- Stops a clamp's fixed jaw from turning on its pivot. Datum: the inner face of the aluminium wall beside the jaw.
- Wall: 5.35 mm thick, with a 5 mm H7 hole right through. A steel plate covers its outer end.
- Jaw: steel tail 4.7 mm thick, 0.1 mm from the wall, with a 4.5 mm H9 hole in line. The hole's mouth toward the wall has a 0.3 mm chamfer at 45 degrees.
- The key may not stand out on the tail's far side.
- Load: up to 820 N across the key, from jaw to wall, repeated at every grip.
- The jaw's tip lies farther from the pivot than the key does, so play here grows at the tip.
- It slides in by hand at assembly.
- 3,000 a year, in oil mist.

Play and edge pressure decide this pin. It is turned in one chucking from quenched and tempered 42CrMo4, so head and stem share an axis.

The stem is 4.49 mm, a close fit in the steel jaw, which holds the key upright. The head is 4.97 mm and 5.3 mm long, just short of the covered end. The stem's 4.6 mm stays inside the tail.

A straight head would press on the rim of the aluminium hole as the key bends. So its first 3 mm are crowned to R60, falling away by 0.075 mm on the radius, and the load enters the wall farther in. With about 3 mm of lever, the stem bends at 820 × 3 / 8.9 = 280 MPa, well within this steel. The stem's end has a 0.3 mm chamfer to find the jaw's hole.

The model, in CadQuery:

```python
"""Jaw key. Its origin lies at the wide end of the sloped shoulder, 0.05 mm from the wall's inner face toward the jaw, and z points into the wall.
The crowned head stands in the aluminium wall, the stem in the fixed jaw."""

import cadquery as cq

BREAK = 0.3  # lead-ins and broken edges
DOWEL_D = 5
KEY_HEAD_D, KEY_HEAD_L, KEY_HEAD_PLAY = DOWEL_D, 5.3, 0.03
KEY_STEM_D, KEY_STEM_L, KEY_STEM_PLAY = 4.5, 4.6, 0.01  # a close fit: the steel jaw holds the key upright
KEY_CROWN_L, KEY_CROWN_R = 3, 60  # the head is crowned toward the jaw, so that it bears inside the aluminium wall and not on the hole's rim
KEY_ROOT_D = KEY_HEAD_D - KEY_HEAD_PLAY - KEY_CROWN_L**2 / KEY_CROWN_R

head, stem = (KEY_HEAD_D - KEY_HEAD_PLAY) / 2, (KEY_STEM_D - KEY_STEM_PLAY) / 2
root, crest = (KEY_ROOT_D / 2, 0), (head, KEY_CROWN_L)
key = (
    cq.Workplane("XZ")
    .moveTo(*root)
    .radiusArc(crest, -KEY_CROWN_R)
    .lineTo(head, KEY_HEAD_L)
    .lineTo(0, KEY_HEAD_L)
    .lineTo(0, -KEY_STEM_L)
    .lineTo(stem, -KEY_STEM_L)
    .lineTo(stem, -BREAK)
    .close()
    .revolve(360, (0, 0, 0), (0, 1, 0))
)
key = key.faces("<Z").edges().chamfer(BREAK)
key = key.faces(">Z").edges().chamfer(BREAK / 2)

result = key
```
